This is one of two parallel links in the lower stage of a sprung microphone arm. Its pivots are 360 mm apart. At each, two nylon bushes press in from opposite sides. Their shanks are 5.88 mm in diameter and need 0.08 mm of squeeze, and their 9 mm flanges lie on side faces 9 mm apart.

An M4 cross screw, 160 mm from the lower pivot, anchors two springs, one each side. They pull up to 69 N each, back toward the lower end, at up to 13 degrees to the link. The linkage adds up to 600 N of push or pull along it.

The parallel link meets this one at 9 mm between centre lines, and that is the arm's stop. Beyond the upper pivot, another link's end leaves a swing radius of 7.2 mm. 50,000 a year, indoors, black.

Two flat faces 9 mm apart, and a stop at 9 mm between centre lines, point to 9 mm square tube. Mild steel S235 with a 1 mm wall is a stock section: saw it, drill it, plug the pivot holes, powder coat it.

The pivot holes are 5.8 mm through both walls, which gives the bushes their squeeze. The plugs keep that size: a coat of 0.07 mm on the hole's wall would raise the squeeze from 0.08 to 0.22 mm. The holes leave 19 mm² of steel, so 600 N makes 31 MPa. Buckling would take over 5,000 N.

The springs push sideways with 2 × 69 × sin 13° = 31 N, which bends the tube by 2.8 N m at the anchor, about 40 MPa. The anchor hole is 4.2 mm, clearance for M4, and lies at mid-height, where bending stress is lowest.

Each end runs 4.5 mm past its pivot. Its corners then swing at 6.4 mm, inside the 7.2 mm allowed, and the tube is 369 mm long.

CAD program (FreeCAD, mm):

```python
"""Front tube."""

import FreeCAD as App
import Part
from FreeCAD import Vector

TUBE, TUBE_WALL, TUBE_R, TUBE_END = 9, 1, 1.2, 4.5
LOWER_L = 360
LOWER_ANCHOR = 160
PIVOT_HOLE = 4.2
TUBE_HOLE = 5.8
length = LOWER_L
anchors = [LOWER_ANCHOR]


def rounded_bar(width, radius):
    """Square bar along X with rounded long edges."""
    bar = Part.makeBox(
        length + 2 * TUBE_END, width, width, Vector(-TUBE_END, -width / 2, -width / 2)
    )
    return bar.makeFillet(radius, [e for e in bar.Edges if e.Length > length])


bore = rounded_bar(TUBE - 2 * TUBE_WALL, TUBE_R - TUBE_WALL)

holes = [
    Part.makeCylinder(d / 2, 2 * TUBE, Vector(x, -TUBE, 0), Vector(0, 1, 0))
    for x, d in [(0, TUBE_HOLE), (length, TUBE_HOLE)] + [(x, PIVOT_HOLE) for x in anchors]
]

result = rounded_bar(TUBE, TUBE_R).cut(bore).cut(holes)
Part.show(result)
```
